I need the part that closes the rear of a small servo motor's housing, carries the rear bearing and holds the encoder. Take the housing's rear face as zero, rearward positive.

The housing has a 35 mm bore and two M2.5 threads on a 41 circle, at 45 and 225 degrees. The bearing is 8 x 16 x 5 and lies from -7 to -2. Its outer ring must slide, pushed forward with 20 N by a wave washer that needs 1 mm behind it. The radial load is 23 N. A 10 mm hub turns in the middle from +1.5 on, and a 21 mm magnet ring from +5.1. The encoder's frame sits at +3 on a 24 mm pilot, 1 mm high, with three M2 screws on a 28.4 circle at 30, 150 and 285 degrees; their tips reach -1.

Behind the housing's face, stay inside a 34 mm circle, except at the two M2.5 screws, where there is room to 23.5 mm radius. It gets up to 95 °C. We build 50,000 a year.

The bearing has to be concentric with the housing, and the encoder with the bearing. I die-cast the shield in A380, which pays at 50,000 a year, and turn only the seats. The 34.97 mm spigot and the bearing seat face the same way, so one chucking can cut both.

The seat is 16.015 mm, which lets the ring slide. Its floor lies at -1 and leaves the washer its 1 mm. The boss round it has a wall of about 2.4 mm at the mouth, ample for 23 N. A 12 mm hole lets the shaft through, and the rear side is recessed to +1.5 round it.

Between boss and spigot the plate runs from -1.5 to +3, so the M2 threads have 4 mm of engagement. The pilot ends at +4, 1.1 mm short of the magnet ring. Two ears, 3 mm thick, reach out to the M2.5 screws and seat on the housing. The rest of what stands behind its face is a 33.4 mm disc.

The model, in CadQuery:

```python
"""Rear shield."""

from math import cos, radians, sin
import cadquery as cq

FLANGE_T = 6
HOUSING_L = 72
HOUSING_END = FLANGE_T + HOUSING_L
STOCK, CAST_R = 0.5, 0.6  # on the machined faces of die castings; their inside corners
PLAY = 0.03  # of spigots, on the diameter
LEAD_IN = 0.3
CLEARANCE_HOLE = {2: 2.3, 2.5: 2.9, 3: 3.4}
BOLT_ANGLES = (45, 225)
REAR_BEARING, REAR_BEARING_AT, REAR_SEAT_PLAY = (8, 16, 5), 71, 0.015
WAVE_GAP = 1
REAR_BORE = 35
SHIELD_T, SHIELD_D, REAR_SPIGOT_L, REAR_BOSS_L, SHIELD_BORE = 3, 33.4, 4.5, 7.5, 12
EAR_CIRCLE = 41
EAR_W = 5.2
EAR_ANGLES = BOLT_ANGLES
ENCODER_PILOT_D = 24
ENCODER_PILOT_H = 1
ENCODER_SCREW_CIRCLE = 28.4
ENCODER_SCREW_ANGLES = (30, 150, 285)


def polar(r, angle):
    return (r * cos(radians(angle)), r * sin(radians(angle)))


EAR_SCREWS = [polar(EAR_CIRCLE / 2, a) for a in EAR_ANGLES]
ENCODER_SCREWS = [polar(ENCODER_SCREW_CIRCLE / 2, a) for a in ENCODER_SCREW_ANGLES]


def outline(points):
    """A closed outline of corners (u, v), or (u, v, radius) where they are rounded."""
    sketch = cq.Sketch().polygon([p[:2] for p in (*points, points[0])])
    for u, v, radius in (p for p in points if len(p) == 3):
        corner = cq.selectors.NearestToPointSelector((u, v, 0))
        sketch = sketch.vertices(corner).fillet(radius).reset()
    return sketch


def turned(points):
    """The body of revolution about Z of an outline of (radius, z)."""
    return cq.Workplane("XZ").placeSketch(outline(points)).revolve(360, (0, 0, 0), (0, 1, 0))


REAR_FLOOR = REAR_BEARING_AT + REAR_BEARING[2] + WAVE_GAP - HOUSING_END
REAR_SPIGOT_R = (REAR_BORE - PLAY) / 2
REAR_SPIGOT = [(REAR_SPIGOT_R - LEAD_IN, -REAR_SPIGOT_L), (REAR_SPIGOT_R, LEAD_IN - REAR_SPIGOT_L), (REAR_SPIGOT_R, 0), (24.5, 0)]
REAR_SEAT_R = (REAR_BEARING[1] + REAR_SEAT_PLAY) / 2
REAR_SEAT = [(REAR_SEAT_R + LEAD_IN, -REAR_BOSS_L), (REAR_SEAT_R, LEAD_IN - REAR_BOSS_L), (REAR_SEAT_R, REAR_FLOOR), (SHIELD_BORE / 2, REAR_FLOOR), (SHIELD_BORE / 2, 2)]
ENCODER_SEAT = [(ENCODER_PILOT_D / 2 - LEAD_IN, SHIELD_T + ENCODER_PILOT_H), (ENCODER_PILOT_D / 2, SHIELD_T + ENCODER_PILOT_H - LEAD_IN), (ENCODER_PILOT_D / 2, SHIELD_T), (24.5, SHIELD_T)]
SHIELD_INSIDE, SHIELD_RECESS = -1.5, 1.5


def rear_shield_casting():
    parting, back, pilot = -STOCK, SHIELD_T + STOCK, SHIELD_T + ENCODER_PILOT_H + STOCK
    ring, boss, floor = -REAR_SPIGOT_L - STOCK, -REAR_BOSS_L - STOCK, REAR_FLOOR - STOCK
    casting = turned([(SHIELD_BORE / 2 - 0.35, floor), (REAR_BEARING[1] / 2 - 0.8, floor, CAST_R), (REAR_BEARING[1] / 2 - 0.3, boss), (10.4, boss), (10.9, SHIELD_INSIDE, CAST_R), (15.6, SHIELD_INSIDE, 0.5), (15.95, ring),
                      (REAR_BORE / 2 + 0.35, ring), (REAR_BORE / 2 + 0.6, parting), (SHIELD_D / 2, parting), (SHIELD_D / 2 - 0.2, back), (ENCODER_PILOT_D / 2 + 0.5, back, CAST_R), (ENCODER_PILOT_D / 2 + 0.35, pilot),
                      (10, pilot), (9.6, SHIELD_RECESS, CAST_R), (SHIELD_BORE / 2 - 0.7, SHIELD_RECESS)])
    ear = (
        cq.Workplane("XY", origin=(0, 0, parting))
        .center(EAR_CIRCLE / 2 - 2.5, 0)
        .slot2D(5 + EAR_W, EAR_W)
        .extrude(back - parting, taper=2.5)
    )
    for angle in EAR_ANGLES:
        casting = casting.union(ear.rotate((0, 0, 0), (0, 0, 1), angle))
    return casting


shield = (
    rear_shield_casting()
    .cut(turned([(0, -10), (0, -REAR_BOSS_L), (13, -REAR_BOSS_L), (13, -REAR_SPIGOT_L), *REAR_SPIGOT, (24.5, -10)]))
    .cut(turned([(0, -REAR_BOSS_L), *REAR_SEAT, (0, 2)]))
    .cut(turned([(0, 6), (0, ENCODER_SEAT[0][1]), *ENCODER_SEAT, (24.5, 6)]))
    .copyWorkplane(cq.Workplane("XY", origin=(0, 0, SHIELD_T + ENCODER_PILOT_H)))
    .pushPoints(EAR_SCREWS)
    .hole(CLEARANCE_HOLE[2.5])
    .pushPoints(ENCODER_SCREWS)
    .hole(2)
)

result = shield
```
